- Joins a robot's shoulder housing to the tube of its upper arm.
- Datum: the housing's mouth; plus points along the arm.
- Housing socket: bore 139 mm, 24.5 mm deep, outside 153 mm. Eight countersunk M6 holes pass through its wall at -8 mm, 45° apart, with one 6° out of step. The screw heads seat at 152 mm diameter.
- Tube: 110 x 5 mm aluminium, its end turned to 109.45 mm and standing at -20.5 mm. It has 6.6 mm holes in line with the eight screws.
- A cable harness passes through the tube's 100 mm bore.
- Load: up to 420 N m of bending, in either direction.
- The housing must come off the arm again; the tube need not leave this part.
- 100 a year, for indoor use.

Bending of 420 N m has to pass from a thin tube into a wider socket. The longer the tube's seat, the lower the pressure, so I bore the collar 44.5 mm deep, from 24 mm outside the mouth to -20.5 mm. The edge pressure is then 6 x 420,000 / (109.5 x 44.5²) = 12 MPa.

The tube is bonded into the 109.5 mm bore, against a 4 mm floor with a 100 mm hole for the harness. The spigot, 138.96 mm across, stands on the socket's floor, and its shoulder stays 0.3 mm off the mouth, so only one face locates it.

Eight M6 threads run through the spigot's wall, one out of step like the housing's holes. Screws 25 mm long reach on into the tube's 6.6 mm holes. They have 0.3 mm of play all round there, so they don't help the bond, but catch the tube if it lets go.

Everything except these threads is round, so the part is turned from thick 6061-T6 tube and tapped in a jig. Outside it tapers from 153 to 118 mm.

The part in CadQuery (millimetres):

```python
"""Shoulder collar."""

import cadquery as cq

SLIP = 0.04  # comes off a shaft that slides into its bore
LEAD_IN = 0.5

# The mouth of a link: it takes an output flange or a tube, held by radial countersunk screws under a rubber band.
LARGE_SOCKET = dict(
    outer=153,
    bore=139,
    depth=24.5,
    m=6,
    count=8,
    screw_at=8,  # from the mouth
    key=6,  # one screw stands this many degrees out of step, so that the link goes on in one position only
)
UPPER_SOCKET = dict(bore=109.5)
UPPER_TUBE = (110, 5)
COLLAR_L = 24
COLLAR_NECK = 118
COLLAR_FLOOR = 4


def collar_profile():
    """z = 0 is the mouth of the shoulder's branch."""
    outer, depth, bore = LARGE_SOCKET["outer"] / 2, LARGE_SOCKET["depth"], UPPER_SOCKET["bore"] / 2
    spigot, way = (LARGE_SOCKET["bore"] - SLIP) / 2, UPPER_TUBE[0] / 2 - UPPER_TUBE[1]
    return [
        (way, -depth),
        (spigot - 1, -depth),
        (spigot, 1 - depth),
        (spigot, 0.3),
        (outer, 0.3),
        (outer, 7),
        (outer - 3, 10),
        (COLLAR_NECK / 2 + 7, 14),
        (COLLAR_NECK / 2 + 2, 18),
        (COLLAR_NECK / 2, COLLAR_L),
        (bore + LEAD_IN, COLLAR_L),
        (bore, COLLAR_L - LEAD_IN),
        (bore, COLLAR_FLOOR - depth),
        (way, COLLAR_FLOOR - depth),
    ]


def radial(count, key=0):
    """Angles round a barrel, half a step off the x axis, the first by key degrees more."""
    return [360 * (i + 0.5) / count + key * (i == 0) for i in range(count)]


k = LARGE_SOCKET
collar = cq.Workplane("XZ").polyline(collar_profile()).close().revolve(360, (0, 0, 0), (0, 1, 0))

# Tapped holes
depth = (k["bore"] - UPPER_SOCKET["bore"]) / 2 + 1
drill = (
    cq.Workplane("YZ", origin=((k["bore"] - SLIP) / 2 - depth, 0, -k["screw_at"]))
    .circle(k["m"] / 2)
    .extrude(depth + 0.2)
)
for angle in radial(k["count"], k["key"]):
    collar = collar.cut(drill.rotate((0, 0, 0), (0, 0, 1), angle))

result = collar
```
